- Adds at least 70 g to the front left corner of a floor robot, to load its front when the water tank at the rear is full.
- Three equal pieces are stacked in each robot: 600,000 a year.
- Datum: midway between two screw posts for ST2.9, which stand 18 mm apart across the robot.
- The stack rests on the posts' flat ends and may rise 20 mm above them.
- The robot's centre lies 106 mm inboard and 103 mm behind. The bumper, when knocked, comes to within 165 mm of that centre.
- A round post of 11 mm stands 20 mm inboard and 24 mm behind.
- Battery wall: 29 mm inboard. Wheel well: 31 mm behind.
- Dry inside; it must not rattle.

Weight in little room calls for steel, and the cheapest form is a flat blank. Sheet of 3 mm can be cut and pierced in one stroke of a compound die; a single 9 mm block would need sawing and drilling.

The blank is 40 x 34 mm with one corner cut off, 18 x 22 mm, so that it follows the round front and stays clear of the moving bumper. Its area is about 1,137 mm², so each piece weighs 1,137 x 3 x 0.00785 = 27 g and three weigh 80 g.

The two holes are 3.4 mm, which clears the screws and keeps the punch thicker than the sheet. They stand 18 mm apart, and two screws clamp the whole stack so it cannot rattle.

The rounded rear corner keeps 2.7 mm from the round post. Corners have a 3 mm radius, and tumbling takes off the burr so the plates lie flat on each other. The zinc covers the faces only; the bare cut edges are acceptable in the dry.

CAD program (CadQuery, mm):

```python
"""Ballast."""

import cadquery as cq

SIDES = (1, -1)  # left, right
BALLAST_T = 3
BALLAST_HOLES = 9


result = (
    cq.Workplane("XY")
    .polyline([(-18, -17), (4, -17), (22, 5), (22, 17), (-18, 17)])
    .close()
    .extrude(BALLAST_T)
    .edges("|Z")
    .fillet(3)
    .faces(">Z")
    .workplane(origin=(0, 0, BALLAST_T))
    .pushPoints([(s * BALLAST_HOLES, 0) for s in SIDES])
    .hole(3.4)
)
```
